Design the sliding stem that carries a suction module and leads vacuum to it.

Datum is the top face of a fixed bronze bush, with a 12 mm bore 50 mm long. The stem slides in it and rises 10 mm when the cup meets a sheet. At rest it must hang on the bush's top face. Below, the aluminium module has a 12 mm plain bore from 62 to 74 mm under the datum, then an M10 thread 17 mm deep. The joint must be tight for vacuum and is made once, from above. On top comes an M5 hose elbow with a 5 mm thread and a 2.5 mm bore.

The cup's lip is 129 mm under the datum. It pulls 91 N and rubs sideways with 46 N. Oil mist, no regular greasing. Each robot has 14, so 1,680 a year.

The stem slides ungreased in bronze among oil mist, so I use stainless 303, which doesn't rust and turns well. It is 95 mm long and 11.95 mm in diameter.

Side rub bends it most at the bush's lower end: 46 N x 79 mm = 3.6 N m, or 22 N/mm2 in the hollow section. At the module, the full diameter enters the plain bore for 12 mm and takes this load ahead of the M10 thread. A 7.8 mm undercut lets the shoulder seat fully. Retaining compound locks and seals the joint.

A groove of 9 mm diameter and 1.15 width takes a DIN 6799 clip, which hangs the stem on the bush. It lies above the bush, where the side load doesn't bend it.

The bore is 4.2 mm from the top, which is also the core of the elbow's M5 thread, and 4.5 mm from below to the middle, so that the two drillings meet. Two flats, 10 mm across, take a spanner at the top.

The part in build123d (millimetres):

```python
"""Plunger, the sliding stem, upright and at rest: the datum, the bush's top face, lies at z = 29."""

from build123d import *

PITCH = {3: 0.5, 4: 0.7, 5: 0.8, 6: 1, 8: 1.25, 10: 1.5, 12: 1.75, 16: 2}
LEAD_IN = 0.5
PLUNGE = 10
BAR_T = 16
SPRING_SEAT = 33
PLUNGER_D, PLUNGER_M, PLUNGER_THREAD, PLUNGER_OVER = 12, 10, 14, 10
BUSH_FLANGE = 3
PILOT_L, FLATS_ACROSS, FLATS_L = 12, 10, 4.5  # the pilot takes side loads off the plunger's thread; flats for a spanner
PLUNGER_SEAT = SPRING_SEAT + PILOT_L
CLIP_GROOVE = 9
CLIP_ROOM = 1.15
RELIEF_D = 7.8
RELIEF_L = 3
ELBOW_THREAD = 7
PLUNGER_BORE = 4.5
DOWN = (Align.CENTER, Align.CENTER, Align.MAX)
WAYS = {"+X": (1, 0, 0), "-X": (-1, 0, 0), "+Y": (0, 1, 0), "-Y": (0, -1, 0), "+Z": (0, 0, 1), "-Z": (0, 0, -1)}


def both(offset, middle=0):
    return [middle - offset, middle + offset]


def frame(origin, up, along=None):
    """The place whose z points up, and whose x points along."""
    return Location(Plane(origin, x_dir=WAYS.get(along), z_dir=WAYS[up]))


def on(way, level, points):
    """Seats on a face that looks that way; points are the other two coordinates, in the order x, y, z."""
    axis = "XYZ".index(way[1])
    return [frame((*p[:axis], level, *p[axis:]), way) for p in points]


CLIP_Z = PLUNGE + BAR_T + BUSH_FLANGE
ELBOW_Z = PLUNGE + BAR_T + PLUNGER_OVER


def drill(seats, d, depth, start=0):
    """Holes that run down from the seats, in the part being built."""
    with Locations(*[seat * Pos(0, 0, -start) for seat in seats]):
        Cylinder(d / 2, depth, align=DOWN, mode=Mode.SUBTRACT)


def block(xs, ys, zs, mode=Mode.ADD):
    """A box between these limits, in the part being built."""
    with Locations((sum(xs) / 2, sum(ys) / 2, sum(zs) / 2)):
        Box(abs(xs[1] - xs[0]), abs(ys[1] - ys[0]), abs(zs[1] - zs[0]), mode=mode)


def outline(*corners):
    """A face through corners (u, v) or (u, v, radius)."""
    with BuildSketch() as sketch:
        Polygon(*[corner[:2] for corner in corners], align=None)
        for u, v, r in [corner for corner in corners if len(corner) > 2]:
            fillet(sketch.vertices().sort_by_distance((u, v, 0))[0], r)
    return sketch.sketch


def turned(*profile):
    """Revolves corners (diameter, z) about z, in the part being built."""
    revolve(Plane.XZ * outline(*[(d / 2, z) for d, z in profile]), Axis.Z)


d, m, c, seat, groove = PLUNGER_D - 0.05, PLUNGER_M, LEAD_IN, -PLUNGER_SEAT, CLIP_Z + CLIP_ROOM
tip, relief = seat - PLUNGER_THREAD, RELIEF_D
with BuildPart() as plunger:  # hollow, for the vacuum
    turned((0, tip), (m - 2, tip), (m, tip + 1), (m, seat - RELIEF_L), (relief, seat - RELIEF_L), (relief, seat), (d, seat), (d, CLIP_Z), (CLIP_GROOVE, CLIP_Z),
           (CLIP_GROOVE, groove), (d, groove), (d, ELBOW_Z - c), (d - 2 * c, ELBOW_Z), (0, ELBOW_Z))
    for side in (-1, 1):
        block(both(d), (side * FLATS_ACROSS / 2, side * d), (ELBOW_Z - FLATS_L, ELBOW_Z), Mode.SUBTRACT)
    drill([Pos(0, 0, ELBOW_Z)], 5 - PITCH[5], ELBOW_Z - tip)
    drill([Pos(0, 0, ELBOW_Z)], 5, ELBOW_THREAD)
    drill(on("-Z", tip, [(0, 0)]), PLUNGER_BORE, (ELBOW_Z - tip) / 2)

result = plunger.part
```
